- Lid of a duct robot's hull, and the base of its lifting arm.
- Datum: x forward and y left from the hull's middle. It covers 314 x 180, between side walls at y ±90.
- Rails below, M4 threads: x ±83, ±130, ±145, y ±85.
- Arm bracket on top: M5 at x -76 and -42, y ±40. The arm's moment pulls each rear screw up with about 140 N.
- Actuator foot on the bracket: M4 at x -60 and -46, y 0.
- Circuit board below: M3 at x 19 and 105, y ±50.
- Tether: 20 mm panel socket at x -130, y 0; M5 eye at x -30, y -69.
- Lead clips: M4 at x -48 and -96, y 71.
- Grommets for 20 mm holes: (-10, -66), (-14, -26), (-14, 26).
- Arm screws are driven from above only. 150 a year, dusty.

The arm's screws set the thickness. A rear screw lifts with 140 N, 45 mm inside the rail screws, which is 6.3 N m. Taken by a strip only 34 wide (the bracket's screw pitch), 3 mm sheet sees 6300 / (34 x 9 / 6) = 124 MPa, below the yield of 5052-H32. By the same count, sheet of 1.5 would see four times that, far above the yield. The grommets suit 3 mm as well.

The deck is a flat laser-cut plate, 314 x 179.6, so it drops between the side walls with 0.2 at each side. All holes come from the same cut, which keeps bracket, rails and board in register.

Nobody can hold a nut inside the closed hull, so the bracket and foot holes are 6.4 and 5.4, for clinch nuts pressed in from below. The socket hole is 20.2. The outline is deburred for the hands, and the clinch nuts are pressed into bare metal, since a coat in their holes would keep them out. Then the plate is powder coated, with the nuts' threads plugged.

CAD program (CadQuery, mm):

```python
"""Deck."""

import cadquery as cq

SIDES = (-1, 1)
CLEAR = {3: 3.4, 4: 4.5, 5: 5.5, 6: 6.6, 8: 8.4, 10: 10.3}  # clearance holes
THICK_T = 3  # the deck's thickness
HULL_END = 157
HULL_SIDE = 90  # inner face of a side wall
SKIN_SIDE = HULL_SIDE - 0.2
BAR = 10  # square frame bars
BAR_Y = HULL_SIDE - BAR / 2
DECK_SCREWS_X = (-145, -130, -83, 83, 130, 145)
SOCKET_X, SOCKET_HOLE = -130, 20.2  # GX20 panel socket
EYE_AT = (-30, -69)
LEAD_CLIP_SCREWS = [(-48, 71), (-96, 71)]
GROMMETS, GROMMET_HOLE = [(-10, -66), (-14, -26), (-14, 26)], 20
CLINCH_HOLE = {3: 4.2, 4: 5.4, 5: 6.4}
BOARD_X = 62
BOARD_HOLES = [(x, y) for x in (-43, 43) for y in (-50, 50)]
BRACKET_SCREWS = [(x, y) for x in (-76, -42) for y in (-40, 40)]
FOOT_SCREWS = (-60, -46)

deck = (
    cq.Workplane("XY")
    .box(2 * HULL_END, 2 * SKIN_SIDE, THICK_T, centered=(True, True, False))
    .edges("|Z")
    .fillet(1)
    .faces(">Z")
    .workplane(origin=(0, 0, 0))
    .pushPoints([(x, side * BAR_Y) for x in DECK_SCREWS_X for side in SIDES] + LEAD_CLIP_SCREWS)
    .hole(CLEAR[4])
    .pushPoints([(BOARD_X + x, y) for x, y in BOARD_HOLES])
    .hole(CLEAR[3])
    .pushPoints([EYE_AT])
    .hole(CLEAR[5])
    .pushPoints(BRACKET_SCREWS)
    .hole(CLINCH_HOLE[5])
    .pushPoints([(x, 0) for x in FOOT_SCREWS])
    .hole(CLINCH_HOLE[4])
    .pushPoints(GROMMETS)
    .hole(GROMMET_HOLE)
    .pushPoints([(SOCKET_X, 0)])
    .hole(SOCKET_HOLE)
)

result = deck
```
